Electronics sit under the flat sheet roof of a cabin on a field machine, and the sun heats that roof. This part shades one side of it.

Needs:
1. It rests on four rubber buffers that stand 30 mm above the roof, at ±200 mm across the machine and ±255 mm along it. Each has an M8 thread in its top.
2. The roof is 640 mm long at this place. Shade its full length, and at least 550 mm of its width.
3. Keep off low sun from ahead and behind, too, but let air pass under from side to side.
4. Rain must run off the roof below it.
5. It may be leaned on, and mustn't drum while driving.
6. Four a year.

A second skin with moving air beneath keeps the roof near air temperature. Bare 5052-H32 sheet, 3 mm thick, reflects well and doesn't rust. It is laser-cut and gets two bends.

The top measures 600 × 640 mm, so it reaches the roof's front and rear edges. There the sheet turns down in lips 26 mm high. They shade the gap from low sun and stiffen these edges, where a flat sheet would drum.

The lips end 7 mm above the roof. Water runs out under them, and they can't touch the roof when the buffers give a little. The two other sides stay open over the whole 30 mm, which lets the air through.

Four 9 mm holes take three M8 screws and a knob with an M8 stud into the buffers.

CAD program (CadQuery, mm):

```python
"""Lipped shield. x runs across the machine and y along it; the underside lies at z = 0, on the buffers, 30 mm above the roof."""

import cadquery as cq


def grid(xs, ys):
    return [(x, y) for x in xs for y in ys]


def corners(x, y, about=(0, 0)):
    return grid((about[0] + x, about[0] - x), (about[1] + y, about[1] - y))


CLEAR = {3: 3.4, 4: 4.5, 5: 5.5, 6: 6.6, 8: 9, 10: 11, 12: 13.5, 14: 15.5, 16: 17.5}
SHIELD_HALF = (300, 320)
SHIELD_T = 3
SHIELD_LIP = 26
SHIELD_BUFFERS = corners(200, 255)


def bent_block(x, y, low, high, radius):
    """A block from low to high, with its two upper edges along x rounded."""
    return (
        cq.Workplane("XY", origin=(0, 0, low))
        .box(2 * x, 2 * y, high - low, centered=(True, True, False))
        .edges("|X and >Z")
        .fillet(radius)
    )


(x, y), low = SHIELD_HALF, SHIELD_T - SHIELD_LIP
shield = bent_block(x, y, low, SHIELD_T, 2 * SHIELD_T).cut(
    bent_block(x, y - SHIELD_T, low, 0, SHIELD_T)
)

# Holes right through, along z.
shield = (
    shield.faces(">Z")
    .workplane(origin=(0, 0, SHIELD_T))
    .pushPoints(SHIELD_BUFFERS)
    .hole(CLEAR[8])
)

result = shield
```
